In a plastics shredder a pusher swings like a pendulum and sweeps scrap along a curved floor to the rotor. This is that floor.

Angles are from straight down toward the rear, about the pusher's axis.
- The pusher's wiper sweeps a radius of 952.7. It needs 2 to 3 mm of air under it.
- At the front of its swing the pusher's face reaches 7.2°. The step in the knife beam that takes the floor's front edge starts 110 behind the axis and 959 below it. It is 4.5 deep and falls 13.7° toward the rear.
- From 64.7° the hopper's back wall carries on with its inner face at radius 955. It lifts away when the hopper tilts. A lip welded under the floor's rear edge laps behind this seam, from 61° to 68°.
- The side walls stand 1,350 apart. A rib 20 wide on each wall follows the underside from 13° to 64°. It is welded to the floor and screwed to the wall.
- It carries up to 500 kg of lumps, dragged over it all day.
- Colours change twice a shift, so nothing in the surface may hold chips.
- 40 a year.

Scrap is rubbed along this surface at every stroke, and the wiper runs only about 2 mm above it, so it has to resist wear and keep its curve. I use 12 mm wear steel of 450 HB, cut flat by laser and rolled to an inner radius of 955.

The arc runs from 7°, just ahead of the pusher's foremost position, to 64.5°. That leaves about 3 mm to the back wall, so the hopper lifts off freely, and the two surfaces continue each other.

The plate spans 1,308 between the ribs. Taken as flat, 500 kg gives 4,905 × 1,308/8 = 802,000 N mm on a section of 964 × 12²/6 = 23,100 mm³, or 35 MPa. Resting on the ribs, a flat plate would still sag by 5 mm, more than the wiper's gap. The rolled arc is 118 deep and works as a trough, which keeps it stiff.

There are no holes. The ribs take the screws from the side, so the plate itself has no recess for chips of the last colour. The joints at its ends have. In front, a groove about 6 wide and 4 deep is left between the knife beam's step and the plate, and would hold chips. I have it filled with polyurethane sealant, level with the beam, once the floor is in. Behind, the 3 mm gap to the back wall is 12 deep and has to stay open, so the lip under it must be brushed clean with the hopper tilted at every colour change. Until then it holds chips, which the brief rules out, and the lead engineer has to say whether two brushings a shift will do.

At 1,350 wide, the whole distance between the walls, the plate would have no play to go in. I cut it 1,348 wide, which leaves 1 mm at each wall. The ribs are welded on flush with its ends, 1 mm shims go between ribs and walls at the screws, and sealant fills the slits along the walls. The ribs then stand 1,308 apart, which is the lip's whole length, so I ask the lip's designer to shorten it to 1,306.

The part in CadQuery (millimetres):

```python
"""Floor, drawn about the rotor's axis, midway between the side walls: x to the right, y to the rear, z up. The pusher's axis lies at SWING (y, z)."""

import math
import cadquery as cq


def sin(angle):
    return math.sin(math.radians(angle))


def cos(angle):
    return math.cos(math.radians(angle))


def polar(centre, radius, angle):
    """(y, z) at an angle from straight down, toward the rear."""
    return centre[0] + radius * sin(angle), centre[1] - radius * cos(angle)


HALF = 675  # half the chamber's width
PLAY = 1  # at each wall, so that the floor goes in; shims and sealant fill it
SWING = (140, 830)
FLOOR_R, FLOOR_T, FLOOR_FROM, FLOOR_TO = 955, 12, 7, 64.5


def sector(radius, thickness, start, end, x=0, centre=SWING):
    """A side outline between two arcs, about the pusher's axis unless another is given."""
    inner, outer = ([polar(centre, r, a) for a in (start, (start + end) / 2, end)] for r in (radius, radius + thickness))
    return (
        cq.Workplane("YZ", origin=(x, 0, 0))
        .moveTo(*inner[0])
        .threePointArc(inner[1], inner[2])
        .lineTo(*outer[2])
        .threePointArc(outer[1], outer[0])
        .close()
    )


result = sector(FLOOR_R, FLOOR_T, FLOOR_FROM, FLOOR_TO).extrude(HALF - PLAY, both=True)
```
